- Holds the dough in a hand cookie press, between a bottom ring and a head. The cook must see the level and may fit it either way up.
- Datum: the lower end, z = 0, clamped on a disc. The upper end meets the head's floor at z = 135 mm.
- Both neighbours have sockets 15 mm deep and 55.4 mm wide. Each has one right-hand inner ridge, 4 mm pitch, 0.9 mm high, 1.75 turns, its middle 10 mm from the seat. The socket mouths are 58 mm across outside.
- A piston with a thin plastic lip, 49.7 mm across, travels 113 mm inside. The lip can follow a bore up to 0.3 mm wider.
- Dough pressure 1.5 bar, at times 3 bar. The ends are then pulled apart with 600 N.
- Dishwasher, food contact.
- 200,000 a year.

The level must show, so the barrel is clear: injection-moulded SAN, which is stiff and cheaper than polycarbonate.

The piston sets the bore. Ordinary draft of half a degree would widen it by 2.4 mm over 135 mm. I allow only 49.7 to 50.0 mm, which the lip can follow, and ask for a long, draw-polished core.

Both ends are alike. Each neck is 53.2 mm across and passes the socket's ridge with 0.2 mm to spare. Its own ridge is 55 mm across and overlaps the socket's by 0.7 mm. About 4 mm of plain neck in front of the thread guides it in. The shoulder stands 15.5 mm from the end, 0.5 mm clear of the socket's mouth, so the end face does the clamping.

At 3 bar the neck's 1.6 mm wall carries 0.3 × 25 / 1.6 = 4.7 MPa, which is little for SAN. Between the necks the wall is 3.6 mm. The cavity splits along the axis, which frees both threads without unscrewing.

CAD program (CadQuery, mm):

```python
"""Barrel. The piston runs in the bore, which therefore has only a trace of draft."""

from math import cos, radians, sin, tan
import cadquery as cq

HEAD_Z = 128
DISC_Z, NECK_L = 7, 15  # ring and head each take this length of the barrel
LEAD_IN = 0.4
FLOOR_Z = HEAD_Z + NECK_L
BARREL_R, BORE_R, SHOULDER_GAP = 28.6, 25, 0.5
BORE_TAPER = 0.15  # on the radius: more than the bore shrinks, and no more than the piston allows
NECK_R, THREAD_PITCH, THREAD_DEPTH, CREST_W, FLANK, TURNS, RUN_OUT = 26.6, 4, 0.9, 1.2, 30, 1.75, 20
THREAD_MID = 8.4
DISC_T = 1
BARREL_Z = DISC_Z + DISC_T


def thread(wall_r, depth, z):
    """A right-hand ridge whose middle is at height z and whose ends run out into the wall; a negative depth points inward."""
    root, crest, rise = wall_r - depth / 3, wall_r + depth, TURNS * THREAD_PITCH / 2
    edge = crest - depth / 18  # the crest is slightly crowned
    half = CREST_W / 2 + abs(edge - root) * tan(radians(FLANK))
    corners = [(root, -half), (edge, -CREST_W / 2), (crest, 0), (edge, CREST_W / 2), (root, half)]
    section = cq.Sketch().polygon(corners + corners[:1]).vertices(">>X[1]").fillet(0.3).reset()
    helix = cq.Wire.makeHelix(THREAD_PITCH, rise, wall_r)
    ridge = cq.Workplane("XZ").placeSketch(section).sweep(helix, isFrenet=True)

    ramp = [(root, 1), (crest + depth, -RUN_OUT), (crest + 2 * depth, 1)]
    ramp = [(r, radians(180 * TURNS + angle)) for r, angle in ramp]
    ridge = ridge.cut(
        cq.Workplane("XY", origin=(0, 0, rise))
        .polyline([(r * cos(a), r * sin(a)) for r, a in ramp])
        .close()
        .extrude(THREAD_PITCH / 2, both=True)
    )
    other_half = ridge.rotate((0, 0, 0), (1, 0, 0), 180)
    return ridge.add(other_half).translate((0, 0, z))


length, shoulder = FLOOR_Z - BARREL_Z, NECK_L + SHOULDER_GAP


def end(bore):
    return [(bore, 1), (bore + LEAD_IN, 0), (NECK_R - 0.3, 0), (NECK_R, 0.6), (NECK_R, shoulder - 0.2), (BARREL_R, shoulder)]


outline = end(BORE_R - BORE_TAPER) + [(r, length - z) for r, z in end(BORE_R)[::-1]]
shoulder_corners = cq.selectors.BoxSelector((NECK_R - 0.1, NECK_L, -1), (NECK_R + 0.1, length - NECK_L, 1))
section = cq.Sketch().polygon(outline + outline[:1]).vertices(shoulder_corners).fillet(0.8).reset()

barrel = cq.Workplane("XZ").placeSketch(section).revolve(360, (0, 0, 0), (0, 1, 0))
for z in (THREAD_MID, length - THREAD_MID):
    barrel = barrel.union(thread(NECK_R, THREAD_DEPTH, z))

result = barrel
```
